This part closes each end of a slide's aluminium channel and holds the two rubber stops that the carriage runs against. Heights are from the channel's underside, widths from its centre line.

- Channel end: 130 wide, 48 high, M4 threads at ±60.5, height 41, and at ±43, height 8
- Stops: 15 mm diameter, each on an M4 stud 6 long, at ±40, height 49.5; their pads must be fully backed
- Push from the carriage: up to 770 N on each stop, directed away from the channel
- The outer face must be smooth, as the slides are carried and stacked
- Dry indoor use; 600 a year

The stops reach above the channel's walls, so the plate must stand higher than the channel: 59 mm backs the pads, which reach 57. The push tries to pull the plate off, and the stops are 20.5 mm inboard of the upper screws. That bends the plate with 770 × 20.5 = 15.8 N·m. Across the stud holes, 55 mm of width at 6 mm thick gives 330 mm³, so about 48 MPa, which is easy for 6061-T6.

Six millimetres also gives the studs their full thread, with no nut outside. The four screw heads are sunk 4 mm, flush with the outer face. The plate is milled from one side with all its holes, then turned over and faced. The top corners are cut off by 2 mm and the edges broken, because hands will hold it there.

CAD program (CadQuery, mm):

```python
"""End plate. Lies on its inner face; y is its height."""

import cadquery as cq

SIDES = (-1, 1)
CLEARANCE = {3: 3.4, 4: 4.5, 5: 5.5, 6: 6.6, 8: 9}  # ISO 273, medium
EDGE = 0.3  # broken edges of the milled plates
BASE_W = 130
PORTS = [(60.5, 41), (43, 8)]  # screw ports for the end plates, M4
RAIL_X = 40
END_T, END_H, END_CORNER = 6, 59, 2
END_BORE, END_SINK = 7.5, 4
END_SCREWS = [(s * x, z) for s in SIDES for x, z in PORTS]
BUFFER_Z = 49.5

plate = (
    cq.Workplane("XY")
    .box(BASE_W, END_H, END_T, centered=(True, False, False))
    .edges("|Z and >Y")
    .chamfer(END_CORNER)
    .faces("|Z")
    .edges()
    .chamfer(EDGE)
    .faces(">Z")
    .workplane(origin=(0, 0, 0))
    .pushPoints(END_SCREWS)
    .cboreHole(CLEARANCE[4], END_BORE, END_SINK)
    .pushPoints([(s * RAIL_X, BUFFER_Z) for s in SIDES])
    .hole(4)
)

result = plate
```
